The centre frame of a multirotor is two 2 mm aluminium plates whose facing sides lie 56 mm apart. Near the tail arm's socket, one upright panel on each side must tie the plates together in shear, along a straight line from 199 mm aft and 108 mm out to 244 mm aft and 33 mm out, measured from the rotor centre; both plates may be cut for it. The pair shares 360 N of lift and 74 N m of twist from the arm. The inside of the hull is dry. We need 100 panels a year.

The panel only carries shear, so flat sheet is enough. At the narrow end the pair and the plates form a box about 66 × 58 mm. The twist gives 74,000 / (2 × 66 × 58) = 9.7 N/mm, and the lift adds 180 / 56 = 3.2. In 1 mm sheet that is 13 MPa, little for 7075-T6.

I laser-cut it 87 mm long and 56 high. Three tabs on each long edge, 12 mm wide, enter slots in the plates and set the panel's place while epoxy cures. They reach 1.9 mm into the 2 mm plates, so nothing stands proud. Anodising prepares the surface for the bond, but it must be left unsealed, since epoxy holds poorly on a sealed coat; in the dry hull it needs no seal. A 32 mm lightening hole would save only about 2 g, so I leave the sheet whole.

The model, in CadQuery:

```python
"""Tail web, drawn flat: x runs along it from its outer end (199 aft, 108 out), y up from midway between the plates, z through the sheet from one face."""

import math
import cadquery as cq

PLATE_T, PLATE_GAP = 2, 56
WEB_T = 1
WEB_PLAY = 0.1
WEB_TAB = 12
TAIL_WEB = ((-199, 108), (-244, 33))

TAIL_WEB_L = round(math.dist(*TAIL_WEB))
(start, end), tabs = (0, TAIL_WEB_L), (9, TAIL_WEB_L / 2, TAIL_WEB_L - 9)  # ends and tabs, along it

tab_strips = (
    cq.Workplane("XY")
    .pushPoints([(x, 0) for x in tabs])
    .rect(WEB_TAB, PLATE_GAP + 2 * (PLATE_T - WEB_PLAY))
    .extrude(WEB_T)
    .edges("|Z")
    .fillet(0.5)
)

sheet = (
    cq.Workplane("XY")
    .center((start + end) / 2, 0)
    .rect(end - start, PLATE_GAP)
    .extrude(WEB_T)
    .union(tab_strips)
)

result = sheet
```
